An operator lays each wafer blank against a removable nest before the chuck takes it. Design the stand that carries the nest. It also closes the right end of the slide below and holds the end of its bellows.

Heights are from the slide's rail seats, widths from its centre line. The nest's underside lies at 274 mm. The nest is located by two 6 mm dowels, 55 mm to each side, and clamped by an M6 thumb screw between them. The blank lies 280 mm up. The bellows' end flange is 242 mm wide and 50 mm high above the seats, with 4.5 mm holes at 0, ±55 and ±110 mm, 43.5 mm up.

The stand rests on an iron plinth 200 mm wide, which runs on 15 mm behind the bellows' end. The chamber's wall is 38 mm behind the bellows' end.

The hand pushes with about 10 N along the slide. The blank has 0.3 mm to grind off all round, so the nest must not shift by much of that. It is wet here. 40 a year.

One upright plate can do both jobs: its foot closes the slide, and its top carries the nest. It is milled out of 15 mm precision plate, so the large faces need no cut. 6061 is stiff enough, and anodising protects it from the water.

At 15 mm the stand ends level with the plinth. A 10 N push bends it by about 10 x 230³ / (3 x 69,000 x 100 x 15³ / 12) = 0.02 mm, against 0.3 mm of stock.

The foot is 242 x 50 mm, the size of the bellows' flange, with five M4 threads. Above it the plate narrows to 100 mm. This leaves shoulders for two M6 screws, 70 mm to each side, which go down through the foot into the plinth. Toward the top it widens again, but only to 126 mm, so a key still reaches the screws straight from above.

Those 126 mm leave 5 mm of metal outside the dowel holes. These are 12 mm deep, and the M6 thread between them is 14 mm deep. The holes in the edges are drilled in a jig, which sets the dowels' distance.

CAD program (build123d, mm):

```python
"""Nest stand."""

from build123d import *

UP = (0, 0, 1)
DOWN = (0, 0, -1)
RIGHT = (1, 0, 0)
BACK = (0, 1, 0)
CUT = Mode.SUBTRACT
CLEAR = {3: 3.4, 4: 4.5, 5: 5.5, 6: 6.6, 8: 9, 12: 13.5}  # clearance holes
PITCH = {3: 0.5, 4: 0.7, 5: 0.8, 6: 1, 8: 1.25, 10: 1, 12: 1.75, 16: 2, 20: 1.5}  # M10 and M20 are the fine threads of fittings and glands
RUN_OUT = 3  # pitches of core hole under a blind thread
TUBE = 50
PLATE_T = 12
BED_RAIL_Z = 433
BED_Z = BED_RAIL_Z + TUBE / 2 + PLATE_T
BED_H = 170
TABLE_Z = BED_Z + BED_H
PLINTH_H = 60
WAYS_Z = TABLE_Z + PLINTH_H
CARRIAGE_T = 20
BLOCK_H = 30
CARRIAGE_TOP = BLOCK_H + CARRIAGE_T
BELLOWS_W = 242
BELLOWS_SCREWS = [(55 * k, 43.5) for k in range(-2, 3)]
END_T = 15
END_HOLES = 140
WAFER_Z = 980
NEST_T = 10
NEST_RISE = 4
NEST_DOWELS = 110
NEST_DOWEL_D = 6
NEST_DOWEL_DEPTH = 12
STAND_W, STAND_WAIST, STAND_HEAD, STAND_R = NEST_DOWELS + 16, 100, 20, 10


def span(size, middle=0):
    return middle - size / 2, middle + size / 2


def at(point, way=UP):
    """A place whose z axis points along way."""
    return Plane(point, x_dir=UP if way[0] and way[1] else BACK if way[0] else RIGHT, z_dir=way).location


def rods(d, length, points, way=UP, mode=Mode.ADD):
    with Locations(*[at(p, way) for p in points]):
        Cylinder(d / 2, length, align=(Align.CENTER, Align.CENTER, Align.MIN), mode=mode)


def drill(d, depth, points, way=DOWN):
    rods(d, depth, points, way, CUT)


def pointed(d, depth, points, way=DOWN):
    """Blind holes that end in the drill's point."""
    with Locations(*[at(p, way) for p in points]):
        turned((0, 0), (d, 0), (d, depth), (0, depth + 0.3 * d), mode=CUT)


def tap(m, depth, points, way=DOWN):
    """Blind threads, each with its core hole running on."""
    drill(m, depth, points, way)
    drill(round(m - PITCH[m], 1), depth + RUN_OUT * PITCH[m], points, way)


def rounded(*points):
    """An outline of (x, y) or (x, y, radius)."""
    face = outline(*[p[:2] for p in points])
    for x, y, r in (p for p in points if len(p) == 3):
        face = face.fillet_2d(r, [face.vertices().sort_by_distance((x, y))[0]])
    return face


def prism(sketch, z, mode=Mode.ADD, plane=Plane.XY):
    """A sketch drawn out between two heights over a plane."""
    add([Solid.extrude(plane.offset(z[0]) * face, plane.z_dir * (z[1] - z[0])) for face in sketch.faces()], mode=mode)


def outline(*points):
    return Face(Wire.make_polygon(points))


def turned(*profile, mode=Mode.ADD):
    """A closed profile of (diameter, height) revolved about z."""
    add(Solid.revolve(outline(*[(d / 2, 0, z) for d, z in profile]), 360, Axis.Z), mode=mode)


END_THREADS = (4, 9, [(0, *p) for p in BELLOWS_SCREWS], RIGHT)
END_FEET = [(END_T / 2, y, CARRIAGE_TOP) for y in span(END_HOLES)]
NEST_Z = WAFER_Z + NEST_RISE - NEST_T
STAND_H = NEST_Z - WAYS_Z
STAND_THREAD = (6, 14, [(END_T / 2, 0, STAND_H)])
STAND_SIDE = [(-BELLOWS_W / 2, 0), (-BELLOWS_W / 2, CARRIAGE_TOP), (-STAND_WAIST / 2, CARRIAGE_TOP, STAND_R), (-STAND_W / 2, STAND_H - STAND_HEAD), (-STAND_W / 2, STAND_H)]
STAND_OUTLINE = STAND_SIDE + [(-y, *rest) for y, *rest in STAND_SIDE[::-1]]

with BuildPart() as stand:
    prism(rounded(*STAND_OUTLINE), (0, END_T), plane=Plane.YZ)
    drill(CLEAR[6], CARRIAGE_TOP, END_FEET)
    tap(*END_THREADS)
    tap(*STAND_THREAD)
    pointed(NEST_DOWEL_D, NEST_DOWEL_DEPTH, [(END_T / 2, y, STAND_H) for y in span(NEST_DOWELS)])

result = stand.part
```
